Four sliding load rods of 12 mm hang in this lifting bar, each weighing up to 120 N; side drag on a tip puts up to 420 N on a bush. From the middle of the underside, in mm, the rods stand at x ±90 and ±190, each in two stacked 22 x 32 ball bushes with a grease hole at half length, under a flange with M3 screws 15 to either side along x that can take in 4 mm of the upper bush, and beside a 5 mm anti-turn pin 25 further outboard. A carriage tongue, 59.9 wide and 20 high, enters below from the rear to y = -19 (M6, x ±18, y -10 and 18), end blocks bolt to faces at x ±243 (M6, y ±18, height 19), and an M8 stop rod stands on top in the middle. The works builds 30 a year.

The rods' spacing and uprightness come from the bush seats, so I bore all four in one set-up in a solid bar of 6061-T6, 486 x 60 x 62 mm.

Two bushes are 64 mm long and stand on a 2 mm floor, so the upper one ends 4 mm above the bar, inside the flange. A 14 mm hole through the floor clears the rod. Bores of 22 mm leave 19 mm of wall at front and rear, enough for grease nipples: each bush has its own way in from the rear.

The tongue lies in a pocket 60 mm wide and 20 mm high, which leaves 42 mm of bar above it. There, with the screw holes taken off, two loaded stations a side bend it with 29 N m, or about 2.6 MPa. The anti-turn pins run in 5.2 mm holes, 46 mm deep, so the rods slide freely but can't twist.

The part in build123d (millimetres):

```python
"""Crossbar."""

from build123d import *

UP = (0, 0, 1)
REAR = (0, 1, 0)
SIDES = (-1, 1)
ON = (Align.CENTER, Align.CENTER, Align.MIN)
UNDER = (Align.CENTER, Align.CENTER, Align.MAX)
PITCH = {3: 0.5, 4: 0.7, 5: 0.8, 6: 1, 8: 1.25, 12: 1.75}  # ISO metric coarse
CLEAR = {3: 3.4, 4: 4.5, 5: 5.5, 6: 6.6, 8: 9}
HEAD_ROOM = {3: 6.5, 4: 8, 5: 10, 6: 11, 8: 15}
SINKS = {3: 3.5, 5: 5.5, 6: 6.5}  # counterbores that hide a cap screw's head
G18 = 9.73
G14 = 13.16
CORE = {**{m: round(m - p + 0.01, 1) for m, p in PITCH.items()}, G18: 8.8, G14: 11.8}  # tap drills
LEAD_IN = 0.5
NIPPLE_THREAD = 8
STATIONS = (-190, -90, 90, 190)
BAR_L = 486
BAR_W = 60
BAR_H = 62
ROD_HOLE = 14
ROD_BUSH_D, ROD_BUSH_L = 22, 32  # ISO 10285 linear ball bush with self-aligning load plates, seat H7: a pair carries the drag on a rod's tip
ROD_BUSH_FLOOR = 2
ROD_BUSH_ZS = (ROD_BUSH_FLOOR, ROD_BUSH_FLOOR + ROD_BUSH_L)
ADJUSTER_SCREW_R = 15
PIN_AT = 25
PIN_HOLE = 5.2
PIN_HOLE_DEEP = 46
POCKET_R = 6.5
TONGUE_W, TONGUE_T, TONGUE_Y, TONGUE_SCREWS = 60, 20, -20, [(s * 18, y) for s in SIDES for y in (-10, 18)]
END_SCREW_Y = 18
END_DROP = 12  # the end blocks lie this much lower than the bar, so their screws sit as far below its middle
ROD_NIPPLE_ZS = [z + ROD_BUSH_L / 2 for z in ROD_BUSH_ZS]
STOP_ROD_M = 8


def at(point, z=UP, x=None):
    """A place at a point, with its z axis along z."""
    return Location(Plane(origin=point, z_dir=z, x_dir=x))


def holes(points, facing, *steps):
    """Holes of one or more steps (diameter, depth) in a face."""
    with Locations(*[at(p, facing) for p in points]):
        for d, depth in steps:
            Cylinder(d / 2, depth, align=UNDER, mode=Mode.SUBTRACT)


def tapped(points, facing, m, depth):
    """Blind threads, drilled three pitches deeper."""
    holes(points, facing, (m, depth), (CORE[m], depth + 3 * PITCH[m]))


def counterbored(points, facing, m, sink, through):
    holes(points, facing, (CLEAR[m], through), (HEAD_ROOM[m], sink))


def seats(points, facing, d, depth):
    """H7 bores with a lead-in."""
    holes(points, facing, (d, depth))
    with Locations(*[at(p, facing) for p in points]):
        Cone(d / 2, d / 2 + LEAD_IN, LEAD_IN, align=UNDER, mode=Mode.SUBTRACT)


def grease_ways(points, facing, depth):
    """A nipple's thread, and the hole that leads on to a bearing."""
    holes(points, facing, (6, NIPPLE_THREAD), (CORE[6], depth))


def outward(x):
    return 1 if x > 0 else -1


with BuildPart() as bar:
    Box(BAR_L, BAR_W, BAR_H, align=ON)
    with BuildSketch():  # pocket for the carriage arm's tongue
        with Locations((0, TONGUE_Y + BAR_W / 2)):
            RectangleRounded(TONGUE_W, BAR_W, POCKET_R)
    extrude(amount=TONGUE_T, mode=Mode.SUBTRACT)
    seats([(x, 0, BAR_H) for x in STATIONS], UP, ROD_BUSH_D, BAR_H - ROD_BUSH_FLOOR)
    holes([(x, 0, BAR_H) for x in STATIONS], UP, (ROD_HOLE, BAR_H))
    tapped([(x + s * ADJUSTER_SCREW_R, 0, BAR_H) for x in STATIONS for s in SIDES], UP, 3, 9)
    holes([(x + outward(x) * PIN_AT, 0, BAR_H) for x in STATIONS], UP, (PIN_HOLE, PIN_HOLE_DEEP))
    tapped([(0, 0, BAR_H)], UP, STOP_ROD_M, 16)
    grease_ways([(x, BAR_W / 2, z) for x in STATIONS for z in ROD_NIPPLE_ZS], REAR, BAR_W / 2)
    counterbored([(x, y, BAR_H) for x, y in TONGUE_SCREWS], UP, 6, SINKS[6], BAR_H)
    for s in SIDES:
        tapped([(s * BAR_L / 2, t * END_SCREW_Y, BAR_H / 2 - END_DROP) for t in SIDES], (s, 0, 0), 6, 15)

result = bar.part
```
